This seal keeps air in the cylinder of a small gripper, between two flat metal parts that are screwed together until they touch.
- Groove in the lower part: ring from 44.8 to 49.6 mm diameter, 1.1 mm deep. Two round lugs, 7.4 mm across, are centred at radius 26.8, 16° either side of one line.
- Beside the lugs, the groove's inner wall stands at radius 23.1.
- Upper part: flat, with a cylinder mouth of 46.6 mm.
- Two 3 mm air passages run through both parts at radius 26.4, inside the lugs. They must be sealed from each other, from the cylinder and from outside.
- 8 bar, from either side at the passages; oily coolant mist outside.
- 500 a year, replaced at service, no moulds.

One flat piece seals the cylinder and both passages, so it can be cut from sheet without a mould. Nitrile stands the oily mist.

Sheet of 1.5 mm in a 1.1 mm groove is squeezed by 0.4 / 1.5 = 27%. Sheet that comes 0.2 mm thin still gets 15%.

The ring runs from 46.4 to 49.4 mm, so it is 1.5 mm wide in a groove of 2.4 mm. The spare width lies mostly on the inside and takes the rubber that the squeeze pushes out. Pressure in the cylinder presses the ring against the groove's outer wall.

Round each passage a 6.4 mm lug has a 3.6 mm hole. That leaves a 1.4 mm band of rubber and, before the squeeze, keeps its edge 0.3 mm clear of the air stream.

The part in CadQuery (millimetres):

```python
"""Gasket."""

from math import cos, radians, sin
import cadquery as cq

PORT_ANGLES = (106, 74)
RISER_R = 26.4
GASKET_ID, GASKET_OD, GASKET_T, GASKET_LUG, GASKET_HOLE = 46.4, 49.4, 1.5, 6.4, 3.6


def turned(x, y, angle):
    a = radians(angle)
    return x * cos(a) - y * sin(a), x * sin(a) + y * cos(a)


def ring(radius, angles):
    return [turned(radius, 0, angle) for angle in angles]


RISERS = ring(RISER_R, PORT_ANGLES)


def gasket_blank(inner, outer, lug, centres, thickness):
    lugs = cq.Workplane("XY").pushPoints(centres).circle(lug / 2).extrude(thickness)
    bore = cq.Workplane("XY").circle(inner / 2).extrude(thickness)
    return cq.Workplane("XY").circle(outer / 2).extrude(thickness).union(lugs).cut(bore)


holes = cq.Workplane("XY").pushPoints(RISERS).circle(GASKET_HOLE / 2).extrude(GASKET_T)
gasket = gasket_blank(GASKET_ID, GASKET_OD, GASKET_LUG, RISERS, GASKET_T).cut(holes)

result = gasket
```
